House the last reducer of a robot's wrist and the small shaft that drives it. Distances run from the wrist centre along the tool axis. The wrist body has a 22.5 mm H7 bore down to 39 mm, then a 57.9 mm recess to its face at 44 mm. Two 8 × 16 × 5 mm bearings carry the shaft, outer faces at 16 and 42 mm. The reducer is 55 mm across and sits at 41 mm; six M3 screws on a 49 mm circle, in two groups of three at 30° pitch, pass through it into the wrist. Two grease ducts arrive 15.5 mm either side of the axis and 7 mm off it. The tool's 40 mm pilot, ending at 80 mm, must stand free. The wrist swings in a fork 66 mm wide, and a 5 mm key must find its zero. Peak moment 29 N m; 400 a year.

A stem and a cup on one axis make this a lathe job, in 6061 to keep the wrist light. The stem is 22.47 mm and centres the part in the wrist's bore, so the 57.6 mm spigot is left loose in its recess. An O-ring groove at 28 mm seals the stem.

The cup is bored to 55 mm for the reducer. Its floor is only 2 mm thick, because the long screws clamp it between reducer and wrist and it never works as a free plate. Six 3.4 mm holes and two 2.5 mm grease holes pass through it.

Outside, the cup widens from 63 to 68 mm, which gives a 4 mm wall just outside the wrist and 6.5 mm toward the rim. The spigot keeps only 1.3 mm round the reducer, which is enough because the screws clamp the reducer straight to the wrist. A 68 mm round will not pass a 66 mm fork, so two flats bring it to 60 mm across and leave 2.5 mm of wall there. It ends at 74.5 mm, 5.5 mm behind the tool face. Slots 5 mm wide in the flank and across the rim take the zero key. The outside is painted.

The part in CadQuery (millimetres):

```python
"""Wrist nose. It holds the J6 reducer and, in its stem, the input shaft; liquid gasket seals its face; z = 0 is the wrist centre."""

import cadquery as cq

FIT = 0.03
SEAT_PLAY = 0.01  # an outer ring slides in H7
LEAD = 0.5
CHAMFER = LEAD - 0.1
SCREW_CLEARANCE = 3.4
WRIST_HALF = 30
WRIST_FACE = 44
NOSE_ROOT_D, NOSE_D, NOSE_SHOULDER, NOSE_END = 63, 68, 55, 74.5  # it ends behind the tool's pilot

J6_GEAR_OD, J6_RING_PCD = 55, 49
GROOVE = 1.2
GROOVE_WIDTH = 2
STEM_RING = 28
B688_OD, B688_WIDTH = 16, 5
MITRE_BACK = 16
ZERO_KEY = 5
GEAR_ROOM = 22.5
NOSE_SEAT, NOSE_SPIGOT, NOSE_FLOOR = WRIST_FACE - 5, 57.6, 2  # the nose is let into the wrist body, to make room for the long cup
J6_FACE = NOSE_SEAT + NOSE_FLOOR
J6_DUCTS = (-15.5, 15.5)
DUCT_Y = 7

stem_r = (GEAR_ROOM - FIT) / 2
spigot_r = NOSE_SPIGOT / 2
spigot_end = WRIST_FACE + 0.2
root_r = NOSE_ROOT_D / 2
nose_r = NOSE_D / 2
seat_r = (B688_OD + SEAT_PLAY) / 2
rib_r = (B688_OD - 2.5) / 2
rib_start, rib_end = MITRE_BACK + B688_WIDTH, J6_FACE + 1 - B688_WIDTH
gear_r = J6_GEAR_OD / 2

# (radius, z), with each outside corner chamfered
outer = [
    (stem_r - CHAMFER, MITRE_BACK), (stem_r, MITRE_BACK + CHAMFER),
    (stem_r, NOSE_SEAT),
    (spigot_r - CHAMFER, NOSE_SEAT), (spigot_r, NOSE_SEAT + CHAMFER),
    (spigot_r, spigot_end),
    (root_r - CHAMFER, spigot_end), (root_r, spigot_end + CHAMFER),
    (nose_r, NOSE_SHOULDER),
    (nose_r, NOSE_END - CHAMFER), (nose_r - CHAMFER, NOSE_END),
]
# a bearing seat at each end of the stem and a rib between, then the reducer's bore
inner = [
    (seat_r + CHAMFER, MITRE_BACK), (seat_r, MITRE_BACK + CHAMFER),
    (seat_r, rib_start),
    (rib_r + CHAMFER, rib_start), (rib_r, rib_start + CHAMFER),
    (rib_r, rib_end - CHAMFER), (rib_r + CHAMFER, rib_end),
    (seat_r, rib_end),
    (seat_r, J6_FACE - CHAMFER), (seat_r + CHAMFER, J6_FACE),
    (gear_r, J6_FACE),
    (gear_r, NOSE_END - CHAMFER), (gear_r + CHAMFER, NOSE_END),
]
nose = cq.Workplane("XZ").polyline(outer + inner[::-1]).close().revolve(360, (0, 0, 0), (0, 1, 0))

# for an O-ring, round the stem
groove = (
    cq.Workplane("XY", origin=(0, 0, STEM_RING - GROOVE_WIDTH / 2))
    .circle(GEAR_ROOM / 2 + 1)
    .circle(GEAR_ROOM / 2 - GROOVE)
    .extrude(GROOVE_WIDTH)
)
nose = nose.cut(groove)

# its screws keep clear of the J5 reducer
screws = (
    cq.Workplane("XY", origin=(0, 0, NOSE_SEAT - 1))
    .polarArray(J6_RING_PCD / 2, -30, 60, 3)
    .circle(SCREW_CLEARANCE / 2)
    .polarArray(J6_RING_PCD / 2, 150, 60, 3)
    .circle(SCREW_CLEARANCE / 2)
    .extrude(NOSE_FLOOR + 1)
)
ducts = (
    cq.Workplane("XY", origin=(0, 0, NOSE_SEAT - 1))
    .pushPoints([(x, DUCT_Y) for x in J6_DUCTS])
    .circle(2.5 / 2)
    .extrude(NOSE_FLOOR + 1)
)
nose = nose.cut(screws).cut(ducts)

# for the zero key: each floor runs out over an edge
side_slot = (
    cq.Workplane("XY")
    .box(3, ZERO_KEY, 16)
    .edges("|X")
    .fillet(2.2)
    .translate((2 - nose_r - 3 / 2, 0, NOSE_END - 6 + 8))
)
rim_slot = (  # across the rim, in line with the flange's notch
    cq.Workplane("XY")
    .box(16, ZERO_KEY, 2)
    .edges("|Z")
    .fillet(2.2)
    .translate((3.5 - gear_r - 8, 0, NOSE_END - 2 + 2 / 2))
)
nose = nose.cut(side_slot).cut(rim_slot)

# flats, to pass between the cheeks
nose = nose.intersect(cq.Workplane("XY").box(100, 2 * WRIST_HALF, 200))

result = nose
```
